A soft lip along each suction mouth of a pool robot loosens dirt from the floor, and this part carries that lip and lets the owner replace it. With heights from the pool floor and lengths from the mouth's middle, the tray offers a slot 3.9 mm wide and 100.8 mm long, open below and 16 mm high at its top, and at each end a hole, at its foot as wide as the slot and from 45.4 to 50.4 mm out, which narrows to 3.5 mm wide and from 45.6 to 50.2 mm out at its upper rim, at 27 mm. The lip is 100 mm long, hangs below the 12 mm level and can be pushed against a tile seam with about 2 N from either side; the mouth is only 28 mm wide, so water needs room past the part. Yearly need: 100,000.

The lip wears, so holder and lip come out together, and the holder must snap without tools. PP takes that strain and can have a soft second shot moulded onto it. It is the first shot, moulded lying flat.

A bar 3.2 mm thick and 4 mm high crosses the mouth and leaves about 12.4 mm open on each side. At its ends two prongs, 2.4 mm wide, pass up through the holes, and their barbs catch 0.1 mm above the rims.

Each prong bends in by about 0.8 mm over 11.1 mm of free length. The strain is 1.5 × 2.4 × 0.8 / 11.1² = 2.3%, which PP bears. A 1 mm radius eases the root.

Below the bar hangs a tongue 1.2 mm thick, with four 1.3 mm holes. The soft material flows through them, so the lip is keyed on as well as bonded.

The part in OpenSCAD (millimetres):

```openscad
// Scraper holder.
// Built flat: x runs along the intake, y is up.

$fn = 96;

SCRAPER_L = 100;
SCRAPER_T = 3.2;
SCRAPER_Z = 12;
SCRAPER_TOP = 16;
SLEEVE_Z = 27;
PRONG_W = 2.4;

end = SCRAPER_L / 2;
barb = SLEEVE_Z + 0.1;
corner_r = 1;
eps = 0.01;

// The corners of an outline that is symmetric about its second axis.
function both_sides(half) =
    concat(half, [for (i = [len(half) - 1:-1:0]) [-half[i][0], half[i][1]]]);

// The space between the prongs, rounded at its foot
module gap() {
    x = end - PRONG_W;
    hull() {
        for (side = [-1, 1])
            translate([side * (x - corner_r), SCRAPER_TOP + corner_r])
                circle(r = corner_r);
        translate([-x, SCRAPER_TOP + corner_r])
            square([2 * x, barb + 4.5 + eps - SCRAPER_TOP - corner_r]);
    }
}

module bar() {
    difference() {
        polygon(both_sides([
            [end, SCRAPER_Z],
            [end, barb],
            [end + 1, barb],
            [end + 1, barb + 0.6],
            [end - 0.6, barb + 4.5]
        ]));
        gap();
    }
}

module scraper_holder() {
    difference() {
        union() {
            linear_extrude(SCRAPER_T, center = true)
                bar();
            // The tongue that the blade is moulded round, keyed by four holes
            translate([-(end - 2), SCRAPER_Z - 2.4, -0.6])
                cube([2 * (end - 2), 3.4, 1.2]);
        }
        for (x = [-39, -13, 13, 39])
            translate([x, SCRAPER_Z - 0.8, 0])
                cylinder(d = 1.3, h = 2, center = true);
    }
}

scraper_holder();
```
